This post hangs at one side of a step that hooks over a vehicle's tyre, and carries the platform at a choice of three heights. Measured up from its foot, a sliding carrier with a 25.8 mm square bore is held by one 8 mm pin, running left to right, at 60, 180 or 300 mm; a welded cap sits on the post's end at 347 mm, and a channel 25.8 mm wide inside is welded round its top 19 mm. The platform loads it with 1,160 N acting up to 218 mm in front of its axis, and it must not yield at 1.5 times that, outdoors in mud and salt; 40,000 are needed a year.

The load bends the post forward with 1,160 x 0.218 = 253 N m. The carrier's bore leaves room for a 25 mm square tube with 0.4 mm of play a side, enough for a powder coat and easy sliding. With a 2.5 mm wall its section modulus is about 1,450 mm³, so it sees 174 MPa, and 262 MPa at 1.5 times the load. That rules out S235 and suits S355. A 2 mm wall would reach about 309 MPa, and I prefer the margin because the carrier's edges also press on the tube's faces.

The piece is stock tube sawn square to 347 mm, with three 8.4 mm cross holes. They run left to right through the middle of the side walls, where fore-and-aft bending is near zero, so they hardly weaken it. It is powder coated after the cap and channel are welded on.

The part in FreeCAD (millimetres):

```python
"""Upright."""

import FreeCAD as App
import Part
from FreeCAD import Vector

TUBE = 25
TUBE_R = 3
WALL = 2.5
HOLE = 8.4  # ISO 273 fine: takes an M8 bolt or an 8 mm clevis pin
PLATE_T = 4  # thickness of the cap welded on the post's end
HEIGHT = 376
UPRIGHT_L = HEIGHT - TUBE - PLATE_T  # leaves room for the cap, and for a 25 mm tube of the step's hook that bears on it
PIN_Z, HEIGHT_PITCH, HEIGHTS = 60, 120, 3
UPRIGHT_HOLES = [(0, PIN_Z + k * HEIGHT_PITCH) for k in range(HEIGHTS)]


def rounded_bar(size, length, radius):
    """Square bar along z, centred on the axis, with its long edges rounded."""
    bar = Part.makeBox(size, size, length, Vector(-size / 2, -size / 2, 0))
    long_edges = [e for e in bar.Edges if e.BoundBox.ZLength > length / 2]
    return bar.makeFillet(radius, long_edges)


def tube(size, length, wall=WALL):
    bore = rounded_bar(size - 2 * wall, length, TUBE_R - wall)
    return rounded_bar(size, length, TUBE_R).cut(bore)


def cross_holes(places):
    """Holes along x, at each (y, z), as a tool to cut with."""
    return Part.makeCompound(
        [Part.makeCylinder(HOLE / 2, 2 * TUBE, Vector(-TUBE, y, z), Vector(1, 0, 0)) for y, z in places]
    )


upright = tube(TUBE, UPRIGHT_L).cut(cross_holes(UPRIGHT_HOLES))

result = upright
Part.show(result)
```
